- Closes the filler of a 16 L pesticide tank. It is opened many times a day with wet gloves.
- Datum: the filler neck's mouth, z = 0, +z outward on the neck's axis.
- Neck: 90 mm outside, with a right-hand ridge of 1.5 turns, pitch 5 mm, 93.2 mm across, 1 mm wide at its crest with 60 degrees between its flanks, between about z = -15 and -7. The tank's surface lies 30 mm below the mouth.
- Gasket: rubber ring, 78 mm inside and 93.8 outside, 2.5 mm thick, to be squeezed to 2 mm.
- Vent: an umbrella valve, 14 mm across with a 3 mm stem, lets air in while pumps draw up to 4 L/min. No liquid may get out.
- The neck leans 26 degrees, and the tank sloshes in flight.
- Sun and agricultural chemicals.
- 10,000 a year.

Wet gloves need a large cap, and the neck needs a small thread. So the cap has two walls: an inner ring that fits the neck with a 90.6 mm bore, and an outer skirt 118 mm across to hold. One solid wall from bore to skirt would be nearly 14 mm thick and would sink as it cools. Six ribs on top, 5 mm high, give the fingers a hold.

It is moulded in polypropylene, which resists the chemicals. The plain grade turns brittle in the sun, so it must be a UV-stabilised one. Thread and gasket seat are cut on a lathe afterwards, so the mould opens straight and needs no unscrewing core. The seat lies 2 mm above the neck's mouth, which gives the gasket its squeeze.

A 3 mm hole in the middle takes the valve's stem. The valve's disc lies against the cap's underside, inside the tank, so that liquid presses it shut. Four 2 mm holes round the stem, covered by the disc, let air in: 4 L/min through 12.6 mm² is about 5 m/s, a negligible resistance.

The model, in build123d:

```python
"""Tank cap."""

import math
from build123d import *

DRAFT = 0.6
FILLER_D = 90
FILLER_PITCH = 5
RIDGE_Z = -15
CAP_BORE = 90.6
CAP_ROOT_D = 93.8
CAP_GROOVE_TIP = 1.3
CAP_RELIEF = 7.6
CAP_D, CAP_H, CAP_WALL, GASKET_T = 118, 22, 2.6, 2
VENT_STEM = 3


def spot(u, v, h, along):
    """A point of an outline (u, v) at h along the axis named."""
    return Vector(*{"z": (u, v, h), "y": (u, h, v), "x": (h, u, v)}[along])


def oblong(u0, u1, v0, v1):
    return [(u0, v0), (u1, v0), (u1, v1), (u0, v1)]


def centred(length, width, u=0, v=0):
    return oblong(u - length / 2, u + length / 2, v - width / 2, v + width / 2)


def outline(points, radii, h, inset=0, along="z"):
    """An anticlockwise polygon with rounded corners, drawn in by inset."""
    corners = []
    for k, point in enumerate(points):
        p, r = Vector(*point), radii[k] if isinstance(radii, list) else radii
        come, go = (p - Vector(*points[k - 1])).normalized(), (Vector(*points[(k + 1) % len(points)]) - p).normalized()
        turn = math.atan2(come.cross(go).Z, come.dot(go))
        inward = Vector(-come.Y - go.Y, come.X + go.X).normalized()
        p += inward * (inset / math.cos(turn / 2))
        r = max(r - math.copysign(1, turn) * inset, 0.4) if r else 0
        run = r * abs(math.tan(turn / 2))
        crown = p + inward * math.copysign(r / math.cos(turn / 2) - r, turn)
        corners.append([spot(q.X, q.Y, h, along) for q in ((p - come * run, crown, p + go * run) if r else (p,))])
    edges = []
    for corner, following in zip(corners, corners[1:] + corners[:1]):
        if len(corner) == 3:
            edges.append(Edge.make_three_point_arc(*corner))
        edges.append(Edge.make_line(corner[-1], following[0]))
    return Wire(edges)


def edges_at(shape, h, along="z"):
    """The edges that lie in the plane at h."""
    return [e for e in shape.edges() if all(abs((e @ t).dot(spot(0, 0, 1, along)) - h) < 1e-4 for t in (0, 0.5, 1))]


def stack(levels, along="z", first=0, last=0):
    """A ruled loft through levels (h, points, radii, inset); first and last round the edges of its ends."""
    solid = Solid.make_loft([outline(points, radii, h, inset, along) for h, points, radii, inset in levels], ruled=True)
    for radius, level in ((first, levels[0]), (last, levels[-1])):
        if radius > 0:
            solid = solid.fillet(radius, edges_at(solid, level[0], along))
    return solid


def drafted(points, radii, h0, h1, draft=DRAFT, along="z", last=0, inset=0):
    """An extrusion from h0 to h1 that narrows by its draft."""
    return stack([(h0, points, radii, inset), (h1, points, radii, inset + abs(h1 - h0) * math.tan(math.radians(draft)))], along, last=last)


def peg(d, h0, h1, u=0, v=0, draft=0, along="z"):
    """A round boss or hole, d across at h0, that narrows by its draft toward h1."""
    plane, length = Plane(spot(u, v, h0, along), z_dir=spot(0, 0, h1 - h0, along)), abs(h1 - h0)
    if draft:
        return Solid.make_cone(d / 2, d / 2 - length * math.tan(math.radians(draft)), length, plane)
    return Solid.make_cylinder(d / 2, length, plane)


def turned(profile, along="z"):
    """A revolve of corners (radius, height) or (radius, height, fillet)."""
    wire = outline([p[:2] for p in profile], [p[2] if len(p) > 2 else 0 for p in profile], 0, along="y")
    solid = Solid.revolve(Face(wire), 360, Axis.Z)
    return {"z": solid, "x": solid.rotate(Axis.Y, 90), "y": solid.rotate(Axis.X, -90)}[along]


def helix(radius, crest, depth, z, turns):
    """A right-hand thread of 60 degrees, in half turns: its crest is so wide at this radius, and starts at z."""
    foot = crest / 2 + depth * math.tan(math.radians(30))
    section = Face(Wire.make_polygon([(radius - depth, 0, -foot), (radius, 0, -crest / 2), (radius, 0, crest / 2), (radius - depth, 0, foot)]))
    half = Solid.sweep(section, Edge.make_helix(FILLER_PITCH, FILLER_PITCH / 2, radius), is_frenet=True)
    return [Pos(0, 0, z + k * FILLER_PITCH / 2) * Rot(0, 0, 90 + 180 * k) * half for k in range(round(2 * turns))]


def cap_moulding():
    """z from the neck's mouth."""
    r, neck, top = CAP_D / 2, FILLER_D / 2, GASKET_T + CAP_WALL
    low = top - CAP_H
    with BuildPart() as cap:
        add(turned([(VENT_STEM / 2, GASKET_T), (neck - 0.1, GASKET_T), (neck + 0.1, low + 2.4), (neck + 2.3, low), (neck + 3.6, low), (neck + 3.9, GASKET_T), (r - 3, GASKET_T, 1), (r - 2.4, low), (r, low),
                    (r - 0.5, top, 3), (42, top), (41.6, top + 2), (39.8, top + 2), (39.4, top), (VENT_STEM / 2, top)]))
        with PolarLocations(4.4, 4):  # air comes in past the umbrella valve
            add(peg(2, GASKET_T, top), mode=Mode.SUBTRACT)
        with PolarLocations(47, 6):
            add(drafted(centred(18, 2.8), 1, top - 1, top + 5, 3))
    return cap.part


with BuildPart() as cap:
    add(cap_moulding())
    add([peg(CAP_BORE, -CAP_H, GASKET_T), peg(CAP_ROOT_D + 0.2, GASKET_T - CAP_RELIEF, GASKET_T)], mode=Mode.SUBTRACT)
    for half in helix(CAP_ROOT_D / 2, CAP_GROOVE_TIP, 2, RIDGE_Z - FILLER_PITCH + 0.28, 3.5):  # drawn up against the neck's thread
        add(half, mode=Mode.SUBTRACT)

result = cap.part
```
